An unused cable entry in the 1.5 mm steel rear wall of a fibre enclosure has to be closed from outside by thumb, and opened again later from inside. The entry is a 20.5 mm hole with a 17 mm wide mouth running from its centre up to the wall's top edge, and the plug should cover the mouth's middle to at least 11 mm above the centre, the lid closing the rest. A neighbouring plug's 28 mm flange is centred 40.5 mm to one side; 4,000 are needed a year.

The mouth is the difficulty: a round snap plug could turn until its catches lay in the open part and let go. So a 1.5 mm deep spigot follows the keyhole's outline with 0.2 mm play and stops the plug turning. Two legs then always sit level with the hole's centre, beside solid wall.

Each leg is a hairpin, 1 mm thick and 5 wide, that reaches in and folds back. Its sloping outer side is pressed inward by the hole's edge, then springs out and overlaps the wall's inner face by about 0.7 mm, with 0.35 mm of play for coating and tolerance. Pinching both legs from inside frees it.

PA6 stands this bending, and 0.4 mm fillets ease the legs' roots. The spigot is a hollow rim 1.5 mm thick, left open beside the legs so that they can move. The 25 mm flange overlaps the hole by 2.25 mm and covers the mouth's middle to 12.5 mm above centre.

The model, in CadQuery:

```python
"""Blanking plug M20. Two hairpin legs close as they pass the hole and catch behind the wall; the spigot fills the mouth and keeps them level."""

import cadquery as cq

T = 1.5
TRAY_H = 39.6
ENTRIES = {20: dict(x=154, hole=20.5, mouth=17, flange=25), 25: dict(x=194.5, hole=25.5, mouth=21, flange=28)}  # EN 62444, M20 and M25
LEG_W, LEG_T, LEG_L, LEG_ROOT = 5, 1, 9.5, 4.5
BLANK_T, SPIGOT_PLAY, LEG_PLAY, ROOT_R = 1.5, 0.2, 0.35, 0.4
SIDES = (-1, 1)


def strip(line, thickness, radius):
    """A hairpin of bent strip, LEG_W wide, from its middle line."""
    points = [cq.Vector(x, z, 0) for x, z in line]
    normals = [(b - a).normalized().cross(cq.Vector(0, 0, 1)) for a, b in zip(points, points[1:])]
    shifts = [
        (m + n) * (thickness / 2 / (1 + m.dot(n)))
        for m, n in zip(normals[:1] + normals, normals + normals[-1:])
    ]
    outer = [p - s for p, s in zip(points, shifts)]
    inner = [p + s for p, s in zip(points, shifts)]
    return (
        cq.Workplane("XZ")
        .workplane(offset=-LEG_W / 2)
        .polyline([(p.x, p.y) for p in outer + inner[::-1]])
        .close()
        .extrude(LEG_W)
        .edges("|Y")
        .edges(">>Z[-2]")
        .fillet(radius - thickness / 2)
        .edges("|Y")
        .edges(">Z")
        .fillet(radius + thickness / 2)
    )


def keyhole(size, inset):
    """A cable entry with its mouth, as far as a blanking plug's flange covers it."""
    mouth = cq.Workplane().center(0, TRAY_H / 2).rect(ENTRIES[size]["mouth"] - 2 * inset, TRAY_H).extrude(T)
    cover = cq.Workplane().circle(ENTRIES[size]["flange"] / 2 - inset).extrude(T)
    return cq.Workplane().circle(ENTRIES[size]["hole"] / 2 - inset).extrude(T).union(mouth).intersect(cover)


size = 20

r = ENTRIES[size]["hole"] / 2
leg = (
    strip([(r - LEG_ROOT - 0.1, -0.5), (r - LEG_ROOT + 0.1, LEG_L), (r - 1.6, LEG_L), (r + 0.3, T - 0.2)], LEG_T, 1.2)
    .cut(cq.Workplane().box(LEG_ROOT, 2 * LEG_W, 2 * (T + LEG_PLAY)).translate((r, 0, 0)))
    .union(cq.Workplane().box(4 * LEG_T, LEG_W, LEG_T).translate((r - LEG_ROOT, 0, -LEG_T / 2)))
    .edges("|Y")
    .edges(cq.selectors.BoxSelector((r - LEG_ROOT - LEG_T, -1, -0.01), (r - LEG_ROOT + LEG_T, 1, 0.01)))
    .fillet(ROOT_R)
)

# spigot, open under the legs
spigot = (
    keyhole(size, SPIGOT_PLAY)
    .cut(keyhole(size, SPIGOT_PLAY + BLANK_T))
    .cut(
        cq.Workplane()
        .pushPoints([(s * r, LEG_W / 2 + 1 - r) for s in SIDES])
        .rect(2 * LEG_ROOT + 2, 2 * r)
        .extrude(T)
    )
)

plug = (
    cq.Workplane()
    .circle(ENTRIES[size]["flange"] / 2)
    .extrude(-BLANK_T)
    .faces("<Z")
    .edges()
    .fillet(0.8)
    .union(spigot)
    .union(leg)
    .union(leg.mirror("YZ"))
)

result = plug
```
